The exhaust silencer of our air-operated pump comes apart so that customers can change its porous sleeve, and comes off altogether when they pipe the exhaust away. This part joins the silencer to the pump. We need 5,000 a year.

Take the flat face of the exhaust port as datum, with distances outward. The port is G3/4 female to ISO 228, threaded 21 mm deep in an aluminium boss 36 mm across, and is fed by a 16 mm bore. The sleeve is 36 mm outside, 28 inside and 52 long, and starts at 3 mm; it has to be held central here. The silencer's slotted body has a 43 × 1.5 female thread from 0 to 8 mm and a shoulder at 8 mm that needs a stop.

Exhaust air is cold, wet and slightly oily. If the sleeve clogs, 7 bar inside it pulls the body away with π × 14² × 0.7 = 430 N.

Three things meet here: the port, the sleeve and the slotted body. One injection moulding in glass-filled polypropylene carries both threads, and water and oil do not harm it.

The G3/4 spigot is 14 mm long, so it stays clear of the end of the 21 mm thread, and its tip is chamfered to start easily. Its bore is narrowest in the hexagon at the tip, 0.866 × 17.1² = 253 mm², against 201 mm² in the 16 mm bore that feeds it, so it does not choke the exhaust.

A 3 mm floor rests on the boss and carries the sleeve's end. Round it, a collar rises to 8 mm. Its 36.4 mm recess centres the sleeve, its outside has the 43 × 1.5 thread, and its rim stops the body.

The last 6 mm of the bore, at the spigot's tip, is a hexagon for a 17 mm key, which reaches it from either end. A plain round bore gives a tool nothing to grip: if the body unscrews first, the base stays in the port, and customers cannot pipe the exhaust away; if both come off together, they cannot hold the base to get at the sleeve. The hexagon is 17.1 mm across flats at the tip and 17.2 mm at its inner end, so the key slips in, and it thickens the wall at the flats to 4.7 mm.

With a clogged sleeve, the floor bends where it meets the spigot: 430 × 8 / (π × 26.4) = 41.5 N·mm per mm, and 6 × 41.5 / 3² = 28 MPa, against roughly 70 for the material. The spigot is only 1.9 mm thick at its thread root, so a pressure test has to confirm it.

Walls are 3 to 3.3 mm to the thread crests, so they cool evenly; at the hexagon's flats, 4.7 mm will cool more slowly. Hexagon, bore and recess all widen outward, so one core forms them.

The part in CadQuery (millimetres):

```python
"""Muffler base. G3/4 male thread, ISO 228.."""

import cadquery as cq

G34 = (26.44, 1.814)
MUFFLER_WALL = 3
MUFFLER_THREAD = 14
MUFFLER_JOINT, JOINT_L, SLEEVE = (43, 1.5), 8, (28, 36)  # the body screws onto the base, over the sleeve
HEX, HEX_L = (17.1, 17.2), 6  # for a 17 mm key: across flats at the spigot's tip and at the inner end

r, t, seat = MUFFLER_JOINT[0] / 2, MUFFLER_WALL, SLEEVE[1] / 2 + 0.2

# half section, from corners (radius, along)
outline = (
    cq.Sketch()
    .polygon([
        (10.2, t),
        (seat, t),
        (seat + 0.2, JOINT_L),
        (r, JOINT_L),
        (r, 0),
        (G34[0] / 2, 0),
        (G34[0] / 2, 1 - MUFFLER_THREAD),
        (G34[0] / 2 - 1, -MUFFLER_THREAD),
        (8, -MUFFLER_THREAD),  # the hexagon is cut out of this step
        (8, HEX_L - MUFFLER_THREAD),
        (10, HEX_L - MUFFLER_THREAD),
        (10.2, t),
    ])
    .vertices(cq.selectors.NearestToPointSelector((10.2, t, 0)))
    .fillet(1)
)

# it widens outward, as draft
hexagon = (
    cq.Workplane("XY", origin=(0, 0, -MUFFLER_THREAD))
    .polygon(6, HEX[0], circumscribed=True)
    .workplane(offset=HEX_L)
    .polygon(6, HEX[1], circumscribed=True)
    .loft(ruled=True)
)

result = cq.Workplane("XZ").placeSketch(outline).revolve(360, (0, 0, 0), (0, 1, 0)).cut(hexagon)
```
